This panel closes the rear of a benchtop router cabinet, through which an extractor draws chips and warm air. Datum: middle of the panel's lower edge, seen from the front; x to the right, z up.

- It stands on the cabinet floor between two 18 mm sides, 498 mm apart, and ends under the table top at z = 335. It ties the sides together. Two 4.2 x 45 mm screws come through each side, at z = 32 and 285, in the middle of the panel's thickness.
- Extractor port on the outside: bore 95 mm, centre (0, 60), flange 120 mm square and 3 mm thick, four screw holes at (±48, ±48) from that centre.
- The router's cord enters at (180, 180) through a grommet made for a 40 mm hole in 18 mm board. Its clamp is screwed on inside at (191, 110).
- 100 litres a second leave by the port, and as much must come in here without choking it. With the extractor off, some draught should remain.
- The motor gives off 400 W. The room is damp in winter.
- 200 a year.

The panel has to brace the case and let air through, so I use 18 mm plywood, routed from sheet and varnished. It suits the grommet and takes screws in its edges: two 3 mm pilots, 28 mm deep, at each end, for screws through the sides.

For the inlet I want about twice the port's 7100 mm², so that the hose and not the panel limits the flow. Twelve slots of 130 x 10 mm give 15 300 mm². They lie in two bands, around z = 55 and z = 255, because warm air then rises out of the upper band and draws fresh air in below when the extractor is off. The slots have round ends, as the cutter leaves them. They start 80 mm from the middle, 20 mm clear of the port's flange, and end 11 mm short of the edge pilots.

The pilots for port and cord clamp are 15 mm deep, so they don't come through.

CAD program (CadQuery, mm):

```python
"""Back. Stands on the bottom. Chips and warm air are drawn off at the floor; the slots, twice the port's area, let fresh air in.
Drawn lying on its outer face: Y is the brief's z, and Z runs inward through the thickness."""

import cadquery as cq

SIDES = (-1, 1)
CASE_W = 534
CASE_H = 353
PLY = 18
SCREW_INSET = 50
PILOT = 3
PILOT_DEPTH = 15
EDGE_PILOT_DEPTH = 28
VENT_L, VENT_W, VENT_PITCH, VENT_ROWS, VENT_X, VENT_BANDS = 130, 10, 25, 3, 145, (55, 255)
PORT_BORE = 95
PORT_Z = 60
PORT_SCREWS = [(x, z) for x in (-48, 48) for z in (-48, 48)]
CORD_HOLE_D, CORD_HOLE_X, CORD_HOLE_Z = 40, 180, 180  # passes the router's plug
CLIP_DROP = 70
CLIP_SCREW = 11
INNER_W = CASE_W - 2 * PLY
BACK_SCREWS = (SCREW_INSET, CASE_H - SCREW_INSET)

part = cq.Workplane("XY").box(INNER_W, CASE_H - PLY, PLY, centered=(True, False, False))

for z in VENT_BANDS:
    vents = (
        cq.Workplane("XY", origin=(0, z, 0))
        .rarray(2 * VENT_X, VENT_PITCH, 2, VENT_ROWS)
        .slot2D(VENT_L, VENT_W)
        .extrude(PLY)
    )
    part = part.cut(vents)

part = (
    part.faces(">Z")
    .workplane(origin=(0, 0, PLY))
    .pushPoints([(0, PORT_Z)])
    .hole(PORT_BORE)
    .faces(">Z")
    .workplane(origin=(0, 0, PLY))
    .pushPoints([(CORD_HOLE_X, CORD_HOLE_Z)])
    .hole(CORD_HOLE_D)
    .faces(">Z")
    .workplane(origin=(0, 0, PLY))
    .pushPoints([(CORD_HOLE_X + CLIP_SCREW, CORD_HOLE_Z - CLIP_DROP)])
    .hole(PILOT, PILOT_DEPTH)
)

port_pilots = (
    cq.Workplane("XY")
    .pushPoints([(x, PORT_Z + z) for x, z in PORT_SCREWS])
    .circle(PILOT / 2)
    .extrude(PILOT_DEPTH)
)
part = part.cut(port_pilots)

for side in SIDES:
    pilots = (
        cq.Workplane("YZ", origin=(side * INNER_W / 2, 0, PLY / 2))
        .pushPoints([(z - PLY, 0) for z in BACK_SCREWS])
        .circle(PILOT / 2)
        .extrude(-side * EDGE_PILOT_DEPTH)
    )
    part = part.cut(pilots)

result = part
```
